Four of these joints hold the floating body of a robotic mower on its spring posts, 120,000 a year in all. With the centre of the post's 10 mm ball as the datum, the joint sits in a plastic bore of 14.5 mm that opens 5 mm below and ends 6.8 mm above; the ball stands on a 7.6 mm neck and must tilt 11.5° either way with little resistance, so that the springs can centre the body again. It should snap on and off by hand, hold on when the mower bounces, and last outdoors.

Snapping over a ball and tilting on it calls for rubber: EPDM, which stands weather and ozone, at 60 Shore A, pressed in a mould and stripped off the core's ball.

The mouth is 8.6 mm wide, so the 10 mm ball stretches it by 16 % on its way in. I estimate 27 N to pull it off, still to be tested. Below the mouth the rubber flares to 11 mm, which leads the ball in and gives the neck room; at full tilt the neck presses only about 0.3 mm into the lip.

Only the top 2.8 mm is a press fit, 14.9 mm in the 14.5 bore. If the whole length were tight, the bore would squeeze the rubber onto the ball, and its friction would hold the body off centre after a bump. So the rest is 14.3 mm across and stands clear of the bore.

Pressed in alone, that band would be too weak to keep the joint in the body. Squeezed by 2.7 %, rubber of 3.6 MPa presses on the bore with about 0.19 MPa, or 20 N over some 105 mm². At a friction of 0.5 that holds 10 N, and even at 1 only 20 N, against the 27 N that the ball needs: when the body is lifted off, the joint could slip out of its bore and stay on the post. So it is also glued, with a thin ring of cyanoacrylate for EPDM on the wall of the bore's last 2.8 mm, kept off the rubber below the band. On the 1.8 mm of the band that is full width, 82 mm², a bond of only 1 MPa holds 82 N, three times the pull. The band must be free of mould release for that, and a worn joint has to be cut out.

The model, in build123d:

```python
"""Post socket. Of 60 Shore A; origin in the ball's centre."""

from build123d import *

ball_d = 10
socket_d, socket_low, socket_high = 14.5, 5, 6.8
socket_band, socket_relief = 2.8, 0.3  # only the band at its head is pressed and glued into the tube, so the ball below it turns freely


def flat(points, plane=Plane.XY, radii=None):
    """A polygon on a plane; its corners are rounded by the radii, or by a point's third number."""
    face = Face(Wire.make_polygon([point[:2] for point in points]))
    if face.normal_at().Z < 0:
        face = -face
    for point, r in zip(points, radii or [sum(point[2:]) for point in points]):
        if r:
            face = face.fillet_2d(r, [min(face.vertices(), key=lambda v: (Vector(v) - Vector(*point[:2])).length)])
    return plane * face


def profile(points, angle=0):
    """Half a section through the z axis: radius, height."""
    return Rot(Z=angle) * flat(points, Plane.XZ)


head, step = socket_d / 2 + 0.2, socket_high - socket_band
with BuildPart() as socket:
    revolve(profile([(0, socket_high), (socket_d / 2 - 0.5, socket_high), (head, socket_high - 1), (head, step),
                     (head - socket_relief, step - 1), (head - socket_relief, -socket_low),
                     (ball_d / 2 + 0.5, -socket_low), (ball_d / 2 - 0.7, -socket_low + 1.5), (ball_d / 2 - 0.7, 0), (0, 0)]), Axis.Z)
    Sphere(ball_d / 2, mode=Mode.SUBTRACT)

result = socket.part
```
